- Three of these hold a bearing bridge above a circuit board in each joint of a robot arm, and line up bridge, board and plate.
- Datum: the board's top face
- Below it: board 1.6 mm, loose spacer 3 mm, metal plate 2 mm. Board and plate have 5 mm holes, the spacer 5.2 mm.
- Above it: the bridge's underside at 13.5 mm; its arm is 3 mm thick with a 5 mm hole.
- An M3 × 30 screw runs through everything into a thread under the plate.
- Components on the board stay outside an 8 mm circle.
- The bridge's bearing must stand true over the plate.
- Eighteen an arm, 108,000 a year

At 108,000 a year this has to drop off a bar lathe in one go, and brass C360 cuts fast with short chips.

One piece does both jobs. Its body, 7 mm across and 13.5 mm long, sets the height. A 4.97 mm spigot at each end sets the position, with 0.03 mm of play in the 5 mm holes. Turned in one holding, the two spigots are in line, so the bridge stands true over the plate's holes.

The lower spigot is 6.3 mm long. It passes through board and spacer into the plate and ends 0.3 mm short of its far side, so that the screw clamps the stack and not the spigot. The upper one, 2.7 mm, ends 0.3 mm below the bridge's top for the same reason. A 3.2 mm bore clears the screw.

The model, in build123d:

```python
"""Guide standoff. Its spigots set the board with its readers, and the wire guide with its bearing, over the cooling plate."""

from build123d import *

GUIDE_STANDOFF, GUIDE_STANDOFF_D = 13.5, 7
LOCATOR, LOCATOR_DOWN, LOCATOR_UP = 5, 6.3, 2.7  # the guide standoff's spigots: diameter, length through board and cooling plate, length in the guide
FLOAT = 0.015


def ch(r, z, size=0.4):
    """A chamfered corner of a section."""
    return r, z, chamfer, size


def half_section(corners, plane=Plane.XZ):
    """The sketch of a turned piece, from its corners (radius, place along the axis)."""
    with BuildSketch(plane) as sketch:
        with BuildLine():
            Polyline([c[:2] for c in corners], close=True)
        make_face()
        for r, z, finish, size in (c for c in corners if len(c) > 2):
            finish(sketch.vertices().sort_by_distance((r, z, 0))[0], size)
    return sketch.sketch


spigot, body, top = LOCATOR / 2 - FLOAT, GUIDE_STANDOFF_D / 2, GUIDE_STANDOFF + LOCATOR_UP
with BuildPart() as standoff:
    revolve(half_section([(1.6, -LOCATOR_DOWN), ch(spigot, -LOCATOR_DOWN, 0.3), (spigot, 0), (body, 0), (body, GUIDE_STANDOFF),
                          (spigot, GUIDE_STANDOFF), ch(spigot, top, 0.3), (1.6, top)]), Axis.Z)

result = standoff.part
```
